Two spring balancers help a robot's lower arm against gravity. Each one's lower end swings on a pin that stands out from the side of the cast turret. Design that pin.

- Turret: a blind Ø36 H7 bore, 56 mm deep, with a 1 mm chamfer at its mouth, square to the side face. The face is the datum.
- Balancer eye: holds a spherical bearing, 25 mm bore and 20 mm wide, from 43 to 63 mm out.
- The eye itself is 25 mm thick, from 40.5 to 65.5 mm out, with a 38 mm opening round the bearing. It must swing freely.
- An M10 screw with a 30 mm washer keeps the bearing on.
- Load: 8 kN across the pin at every full lean of the arm. Forward and backward lean pull it opposite ways.
- The pin stays in the turret when the balancer comes off.
- 800 a year.

The pin is a cantilever: 8 kN at 53 mm from the face makes 424 N m. At the Ø36 section where it enters the turret that is 93 MPa. Quenched and tempered 42CrMo4 carries this although the load reverses, and it turns well from bar. But the corner between shank and collar lies just where the bending is highest, and if it were sharp, cracks would start there. It therefore has a 0.8 mm radius, which the chamfer of the bore clears. The peak is about 2.6 times 93, or 240 MPa, against some 350 MPa that this steel bears in reversal.

The shank is 0.05 mm over the bore and 54 mm long, so it's pressed in and stays. A plain shank would shut the air into the blind bore, squeeze it more than 25-fold and be pushed back with some 2.6 kN. A flat 0.5 mm deep along the shank therefore lets the air out. It ends at the chamfer of the bore, 1 mm short of the collar, and so leaves the radius whole. It is turned to the underside for pressing in, where the fore-and-aft pull of a full lean hardly stresses the pin. A Ø44 collar seats on the turret's face and ends at 39 mm, 1.5 mm short of the eye. From there a Ø30 neck reaches into the eye's 38 mm opening and gives the bearing's inner ring its shoulder at 43 mm.

The journal is 24.98 mm, so the bearing slides on by hand. It ends at 62.5 mm, half a millimetre inside the bearing, and the washer therefore clamps the ring and not the pin. The M10 thread is 22 mm deep in the end. The pin is blackened against rust.

The model, in CadQuery:

```python
"""Balancer pin."""

import math
import cadquery as cq

PRESS = 0.05
PITCH = 1.5
TAP_DRILL = 8.5
TURRET_X = 235
SEAT_D = 36
SEAT_LEAD_IN = 1
BALANCER_X = 288
EYE_T = 25
PIVOT_D = 25
PIVOT_BEARING = (PIVOT_D, 42, 20)
PIVOT_X = BALANCER_X - PIVOT_BEARING[2] / 2, BALANCER_X + PIVOT_BEARING[2] / 2
PIVOT_STEPS = ((44, BALANCER_X - EYE_T / 2 - 1.5), (30, PIVOT_X[0]), (PIVOT_D - 0.02, PIVOT_X[1] - 0.5))  # collar, neck and journal: diameter, and where each ends from the robot's middle plane
START = -54
CHAMFER = 1
ROOT_R = 0.8  # between shank and collar, where the bending is highest; the chamfer of the bore clears it
VENT_FLAT = 0.5  # depth of the flat that lets the air out of the blind bore
THREAD_D = 10
THREAD_DEPTH = 2 * THREAD_D + 2

shank_r = (SEAT_D + PRESS) / 2
(collar_r, collar_z), (neck_r, neck_z), (journal_r, end_z) = [(d / 2, x - TURRET_X) for d, x in PIVOT_STEPS]
flat_end = -SEAT_LEAD_IN  # the flat ends at the bore's chamfer, short of the radius

pin = (
    cq.Workplane("XZ")
    .polyline([
        (0, START),
        (shank_r - CHAMFER, START),
        (shank_r, START + CHAMFER),
        (shank_r, 0),
        (collar_r - CHAMFER, 0),
        (collar_r, CHAMFER),
        (collar_r, collar_z - CHAMFER),
        (collar_r - CHAMFER, collar_z),
        (neck_r, collar_z),
        (neck_r, neck_z - CHAMFER),
        (neck_r - CHAMFER, neck_z),
        (journal_r, neck_z),
        (journal_r, end_z - CHAMFER),
        (journal_r - CHAMFER, end_z),
        (0, end_z),
    ])
    .close()
    .revolve(360, (0, 0, 0), (0, 1, 0))
    .edges("%CIRCLE")
    .filter(lambda e: abs(e.radius() - shank_r) < 0.01 and abs(e.Center().z) < 0.01)
    .fillet(ROOT_R)
)

# pressed in with this side down
flat = (
    cq.Workplane("XY", origin=(0, VENT_FLAT - shank_r, START))
    .box(2 * shank_r, shank_r, flat_end - START, centered=(True, False, False))
    .translate((0, -shank_r, 0))
)

# The thread in the pin's end that takes its retaining screw.
pilot_r, pilot_depth = TAP_DRILL / 2, THREAD_DEPTH + 2 * PITCH
thread = (
    cq.Workplane("XZ", origin=(0, 0, end_z))
    .polyline([
        (0, 0),
        (THREAD_D / 2, 0),
        (THREAD_D / 2, -THREAD_DEPTH),
        (pilot_r, -THREAD_DEPTH),
        (pilot_r, -pilot_depth),
        (0, -pilot_depth - pilot_r * math.tan(math.radians(20))),
    ])
    .close()
    .revolve(360, (0, 0, 0), (0, 1, 0))
)

result = pin.cut(flat).cut(thread)
```
